- An adjusting screw that sets the position of a conveyor roller's end. Four are used on each machine, so 400 a year.
- It turns in a fixed steel block, 14 thick with an 8.3 mm bore. Datum: the block's middle, positive toward the roller.
- Positive side: it drives an M8 thread. In two places this is a nut 16 long, whose near face travels from 28.5 to 68.5. In the other two it is a thread 20 long that starts at 50 in use.
- Bolt heads travel ahead of the nut and come back to 16 from the datum; nothing wider than the thread may lie beyond that.
- Negative side: an M8 lock nut, 6.8 high, tightens against the block.
- A fitter turns it with a 14 mm open spanner through a side window.
- Thrust: up to 1,200 N toward the block.
- Wash water and oil; about 80 °C.

The spanner size settles the stock: 14 mm hexagon bar, with both ends turned down and threaded. I choose 303 stainless, which machines freely and needs no plating on its threads.

The hexagon is left 9 mm long, from 7 to 16. It is both the spanner's grip and the thrust collar. Its face bears on about 90 mm² round the bore, or 13 MPa at 1,200 N.

The long thread runs from 19 to the tip at 80. With the nut at its far limit, the tip still reaches 11.5 mm into it, about 1.4 diameters. Stress in the M8 thread is 1,200 / 36.6 = 33 MPa.

The short end reaches 16 on the other side, 2.2 mm past the lock nut. Both tips have 1 mm chamfers to start the threads.

The model, in CadQuery:

```python
"""Spindle."""

import math

import cadquery as cq

LEAD_IN = 1  # chamfer of both threaded tips
HOLDER_GAP = 50
HOLDER_THREAD = 20
RESERVE = 10
ABUTMENT_L = 14
SPINDLE_D = 8
SPINDLE_AF = 14
SPINDLE_HEX = 9
SPINDLE_TAIL = 16
SPINDLE_TIP = HOLDER_GAP + HOLDER_THREAD + RESERVE


def turned(*outline):
    """A body of revolution about z, from the (radius, z) corners of its half section."""
    return cq.Workplane("XZ").polyline(outline).close().revolve(360, (0, 0, 0), (0, 1, 0))


def hexagon(across_flats, height):
    return cq.Workplane("XY").polygon(6, across_flats / math.cos(math.pi / 6)).extrude(height)


def make_spindle():
    """M8 at both ends. The origin is in the middle of the fixed block, the roller lies toward +z."""
    r, flat, low, high = SPINDLE_D / 2, SPINDLE_AF / 2 - 0.2, ABUTMENT_L / 2, ABUTMENT_L / 2 + SPINDLE_HEX
    spindle = turned(
        (0, -SPINDLE_TAIL), (r - LEAD_IN, -SPINDLE_TAIL), (r, LEAD_IN - SPINDLE_TAIL), (r, low), (flat, low), (flat + 1.5, low + 0.9), (flat + 1.5, high - 0.9),
        (flat, high), (r, high), (r, SPINDLE_TIP - LEAD_IN), (r - LEAD_IN, SPINDLE_TIP), (0, SPINDLE_TIP),
    )
    bar = hexagon(SPINDLE_AF, SPINDLE_TAIL + SPINDLE_TIP).translate((0, 0, -SPINDLE_TAIL))
    return spindle.intersect(bar)  # the bar's flats


result = make_spindle()
```
